We need the cross wall between a mobile robot's drive bay and an equipment bay: 100 a year, two per robot. Measure from mid-width, the floor and the wall's drive-bay face.

- Two 30 mm square posts stand against that face at ±319, with M8 bolts at 125 and 198 high. A shove on the rack puts 140 N m into each, in the wall's plane.
- The deck's underside is at 215. Its M5 screws are at ±150, 17 mm into the drive bay.
- A 10 mm thick swing arm passes through at ±250, between 25 and 82 high over its travel.
- Leads cross at 156 high, within ±112 and from ±250 to ±282. Their 30 mm plugs must pass. Clamp strips take M4 screws at ±90 and ±270, 23 above and below the row.
- The equipment bay's floor (44) and wings (108) butt on the other face. On the front wall the swing arms' pivot lugs, 4 mm plates at ±211 and ±276, are welded there too, from 38 to 100 high.
- Two lengthwise 4 mm plates at ±194 are welded to the drive-bay face, from 38 to 215 high.

Stay inside ±338 and 30 off the floor. Dry hall.

Posts, deck and bays all hang on this wall, so it is one 4 mm plate of S235, laser-cut with a single fold and welded into the chassis. The post's moment becomes 140/0.073 = 1.9 kN sideways at each M8 bolt, which the clamped joint holds by friction.

The top edge folds 28 mm over the drive bay and carries the deck at 215. Weld nuts under the fold take the deck's screws. Narrow reliefs end the fold at ±180, and beyond them the plate stands to full height behind the posts.

The swing arm gets a slot 20 wide, open at the bottom and reaching up to 90: 5 mm clear on each side and 8 above. The leads get three windows 32 high, one 290 wide in the middle and one 50 wide on each side, so that made-up plugs pass. The M4 holes for the clamp strips are tapped straight into the plate, above and below the windows.

The part in FreeCAD (millimetres):

```python
"""Bulkhead. Its face toward the drive bay lies at x = 0; its top flange carries the deck."""

import math

import FreeCAD as App
import Part
from FreeCAD import Vector

SIDES = (-1, 1)
UP = Vector(0, 0, 1)
CLEAR = {3: 3.4, 4: 4.5, 5: 5.5, 6: 6.6, 8: 9, 10: 10.5}  # clearance holes
WELD_HOLE = {4: 6, 5: 7}
DECK_Z = 220
DECK_T = 5
SKIRT_Y = 340
SKIRT_T = 2
SKIRT_GAP = 1.5
POST = 30
POST_X = 103
POST_Y = 319
POST_END = POST_X + POST / 2
POST_BOLT_Z = (125, 198)
POST_SHIM_T = 1  # picked from 0.5 to 2 to fill the fitting gap between post and bulkhead
PLATE_T = 4
BAY_X = POST_END + POST_SHIM_T  # half length of the drive bay
FLOOR_Z = 44
WING_Z = 108
WING_Y = SKIRT_Y - SKIRT_T - SKIRT_GAP
FRAME_TOP = DECK_Z - DECK_T
BEAM_SCREW_X, BEAM_SCREW_Y = 102, 150
ENTRY_Z, ENTRY_WINDOW_H, ENTRY_WINDOWS = 156, 32, [(-265, 50), (0, 290), (265, 50)]  # all leads cross a bulkhead in one row; their plugs pass its windows (middle, width)
JAW_SCREW_Y = (90, 270)
JAW_SCREW_Z = 23
PIVOT_Z = 50
ROCKER_Y = 245
ROCKER_T = 10
TUBE_Y = 215
TUBE_L = 58
END_PLAY = 0.1
PIN_Y, PIN_L = TUBE_Y - 1 - END_PLAY, TUBE_L + 2 * (1 + END_PLAY)  # the hollow pin is clamped between two lugs
LUG_Y = PIN_Y + PIN_L


def bent(x, bottom, end, top, t):
    """Section of bent sheet: up the face at x, then back to end along the top; the inner radius is t."""
    cx, cz = x - 2 * t, top - 2 * t

    def on_bend(r):
        return Vector(cx + r * math.sqrt(0.5), 0, cz + r * math.sqrt(0.5))

    a, b = Vector(x, 0, bottom), Vector(x, 0, cz)
    c, d = Vector(cx, 0, top), Vector(end, 0, top)
    e, f = Vector(end, 0, top - t), Vector(cx, 0, top - t)
    g, h = Vector(x - t, 0, cz), Vector(x - t, 0, bottom)
    return Part.Face(Part.Wire([
        Part.makeLine(a, b),
        Part.Arc(b, on_bend(2 * t), c).toShape(),
        Part.makeLine(c, d),
        Part.makeLine(d, e),
        Part.makeLine(e, f),
        Part.Arc(f, on_bend(t), g).toShape(),
        Part.makeLine(g, h),
        Part.makeLine(h, a),
    ]))


def mirrored(half):
    """The points of a right half, and their mirror images."""
    return half + [(-x, y) for x, y in half[::-1]]


def window(y, z, width, height, r):
    """A cutter with rounded corners that passes through the plate."""
    box = Part.makeBox(PLATE_T + 2, width, height, Vector(-1, y - width / 2, z - height / 2))
    return box.makeFillet(r, [e for e in box.Edges if e.BoundBox.XLength > PLATE_T])


def holes(d, points, way=UP, depth=6):
    """Holes that reach depth to both sides of each point."""
    return [Part.makeCylinder(d / 2, 2 * depth, Vector(*p) - way * depth, way) for p in points]


JAW_HOLES = [s * y for s in SIDES for y in JAW_SCREW_Y]

t, y, flange = PLATE_T, WING_Y, 180
half = [(LUG_Y + 15, FLOOR_Z - 6), (y, WING_Z - 12), (y, FRAME_TOP), (flange + t, FRAME_TOP), (flange + t, FRAME_TOP - 3 * t), (flange, FRAME_TOP - 3 * t)]
points = [Vector(0, py, pz) for py, pz in mirrored(half)]
plate = Part.Face(Part.makePolygon(points + points[:1])).extrude(Vector(t, 0, 0))

section = bent(t, FRAME_TOP - 3 * t, -28, FRAME_TOP, t)
top_flange = section.translated(Vector(0, -flange, 0)).extrude(Vector(0, 2 * flange, 0))
bulkhead = plate.fuse(top_flange).removeSplitter()

cutters = [window(middle, ENTRY_Z, width, ENTRY_WINDOW_H, 6) for middle, width in ENTRY_WINDOWS]
cutters += [window(s * (ROCKER_Y + ROCKER_T / 2), PIVOT_Z, ROCKER_T + 10, 80, 5) for s in SIDES]  # the rocker passes
cutters += holes(CLEAR[8], [(0, s * POST_Y, z) for s in SIDES for z in POST_BOLT_Z], Vector(1, 0, 0))
cutters += holes(WELD_HOLE[5], [(BEAM_SCREW_X - BAY_X, s * BEAM_SCREW_Y, FRAME_TOP) for s in SIDES])
cutters += holes(4, [(0, at, ENTRY_Z + way * JAW_SCREW_Z) for at in JAW_HOLES for way in SIDES], Vector(1, 0, 0))

result = bulkhead.cut(cutters)
Part.show(result)
```
